- Guides a sliding plunger in one of three posts that carry a mower's loose shell.
- Datum: the lid's flat top and the post's axis. A well in the lid, 25.7 mm across at its mouth, goes down 19 mm.
- Two pilots for 2.9 mm screws lie 21 mm either side of the axis. An O-ring of 26 x 1.5 mm lies in a recess 29.8 mm across at the well's mouth.
- Plunger: PA6, 14 mm, with a 23 mm flange whose top rests at -16 mm. It rises by 8 mm; other parts end the lift.
- A spring, 21.4 mm outside and 19.4 mm inside, stands on that flange and pushes up against this part at 0 mm, with 4 to 7 N.
- A rubber boot grips this part above the lid, with a foot of 17 mm bore from 3 mm up. It pulls up with about 10 N at full lift.
- Side load: 18 N on the plunger at 48 mm.
- Outdoors; 60,000 a year.

The side load sets the guide's length. I run the bore from 9 mm above the lid to 6.5 mm below it. With 15.5 mm of guide, 18 N at 48 mm presses 18 × 39 / 15.5 = 45 N at the lower end and 63 N at the upper. Acetal slides on the PA6 plunger without grease. The bore is 14.5 mm at its tighter, upper end. Raised by 8 mm, the plunger's flange still has 1.5 mm to go.

Below the flange, the guide tube fits inside the spring and a short ring outside it, so the spring stays centred. The same ring finds the well. The flange, 51 x 34 x 3 mm, covers the O-ring and takes both screws.

Friction alone might let the boot slip at 10 N. So the 18 mm neck has a 1 mm rib, square below and sloped above: the foot snaps under it and stays. Two jaws in the mould form the groove under the rib.

The part in CadQuery (millimetres):

```python
"""Post cap."""

import math
import cadquery as cq

WALL = 3
SMALL_CLEAR = 3.3
LIFT = 8
POST_WELL_Z = -19
POST_EAR = 21
PLUNGER_D = 14
PLUNGER_TOP = 10
BOOT_D = 18
BOOT_RIB = 1
BOOT_RIB_Z = 7.5


def slope(degrees):
    return math.tan(math.radians(degrees))


def turned(*points):
    """A half section of (radius, z) points, revolved about z."""
    return cq.Workplane("XZ").polyline(points).close().revolve(360, (0, 0), (0, 1))


bore, stop = PLUNGER_D / 2 + 0.25, POST_WELL_Z + WALL + LIFT + 1.5
neck, top = BOOT_D / 2, PLUNGER_TOP - 1
draft = slope(0.5)

plate = (
    cq.Workplane("XY")
    .rect(2 * POST_EAR + 9, 34)
    .extrude(WALL)
    .edges("|Z")
    .fillet(12)
)
boot = turned(
    (0, 0),
    (neck + top * draft, 0),
    (neck + (top - BOOT_RIB_Z) * draft, BOOT_RIB_Z),
    (neck + BOOT_RIB, BOOT_RIB_Z),  # rib, with its lead-in
    (neck + BOOT_RIB, top - BOOT_RIB),
    (neck, top),
    (0, top),
)
# other parts end the lift before the plunger's flange meets it
lift_stop = turned((0, stop), (neck, stop), (neck - stop * draft, 0), (0, 0))
pilot = turned((11.2, 0), (11.3, -2), (12.2, -2), (12.7, -1.3), (12.7, 0))
plunger_bore = turned((0, stop), (bore + (top - stop) * draft, stop), (bore, top), (0, top))
screw_holes = (
    cq.Workplane("XY")
    .pushPoints([(POST_EAR, 0), (-POST_EAR, 0)])
    .circle(SMALL_CLEAR / 2)
    .extrude(WALL)
)

result = (
    plate.union(boot)
    .union(lift_stop)
    .union(pilot)
    .cut(plunger_bore)
    .cut(screw_holes)
)
```
